On top of a driverless truck's gantry, a navigation lidar needs a housing that carries its mounting plate and shields its body. We need 150 a year.

Heights are from the gantry's steel top, other positions from the lidar's axis.
- Mounting plate: steel, 8 mm thick, underside at 40 mm. It is 148 mm wide, runs from 74 mm in front to 116 mm behind, and has front corners of R63.
- The lidar looks all round from 114 mm upwards; nothing of this part may stand in that view.
- Two back walls of the gantry, 92 mm high and 4 mm thick, butt against the flanks 64 to 68 mm behind the axis.
- Weight carried, with plate and lidar guard: about 3.5 kg.
- The lidar gives off up to 10 W.
- The cable leaves at the rear.
- Indoor air, with knocks in handling.

The plate's outline sets the plan: a U of 2 mm sheet, 152 mm wide outside, with a rounded front and an open back for the cable. S235 is laser-cut flat, rolled at the two front corners, and welded to gantry and plate. The plate closes the U and stiffens it, so 2 mm is enough for 3.5 kg.

It is 94 mm high. That overtops the 92 mm back walls and stays 20 mm below the lidar's view. Each wall's end crosses the flank's window and both slots, so it meets sheet, and can be welded, on only 52 of its 92 mm. That is enough: even if one such weld with a throat of 1 mm took all of the 3.5 kg, it would bear 34 N / 52 mm² = 0.7 MPa.

The 10 W leaves by the open top and back, and through openings cut in the flat sheet. Each flank has a window of 64 × 26 mm and two slots of 44 × 7 mm. The round front has three slanted slots on each side, which the plate's edge partly covers. The lowest 17 mm of the front half is left open. This gap and the flanks' slots lie below the plate, and air only its underside.

The model, in CadQuery:

```python
"""Lidar shroud. The lidar's axis is x = y = 0, and the front faces -y; stands on z = 0, the gantry's steel top."""

import math
import cadquery as cq

SIDES = (1, -1)  # +x first
CAP_Z = 2306
CAP_T = 4
LIDAR_Y, SHROUD_R, SHROUD_T, SHROUD_TOP, SHROUD_END, SHROUD_NOSE, SHROUD_CHIN = 662, 76, 2, 2404, 778, 22, 2327


def sin(a):
    return math.sin(math.radians(a))


def cos(a):
    return math.cos(math.radians(a))


high, back, r = SHROUD_TOP - CAP_Z - CAP_T, SHROUD_END - LIDAR_Y, SHROUD_R


def round_front(half):
    """A block from y = -half to the back, with its front corners rounded up to the flat nose."""
    return (
        cq.Workplane("XY", origin=(0, -half, 0))
        .box(2 * half, half + back, high, centered=(True, False, False))
        .edges("|Z and <Y")
        .fillet(half - SHROUD_NOSE / 2)
    )


shroud = round_front(r).cut(round_front(r - SHROUD_T))

window = cq.Workplane("XY", origin=(0, 54, high - 24)).box(2 * r, 64, 26).edges("|X").fillet(4)
slots = (
    cq.Workplane("YZ", origin=(-r, 0, 0))
    .pushPoints([(54, 24), (54, 38)])
    .slot2D(44, 7)
    .extrude(2 * r)
)
chin = cq.Workplane("XY", origin=(0, -r, 0)).box(
    2 * r, r, SHROUD_CHIN - CAP_Z - CAP_T, centered=(True, False, False)
)
shroud = shroud.cut(window).cut(slots).cut(chin)

for side in SIDES:  # slanted vents in the round front
    for angle in (12, 32, 52):
        plane = cq.Plane(
            origin=(side * SHROUD_NOSE / 2, -SHROUD_NOSE / 2, high - 52),
            xDir=(side * sin(angle), cos(angle), 0),
            normal=(side * cos(angle), -sin(angle), 0),
        )
        shroud = shroud.cut(cq.Workplane(plane).slot2D(20, 6, 55 * side).extrude(r))

result = shroud
```
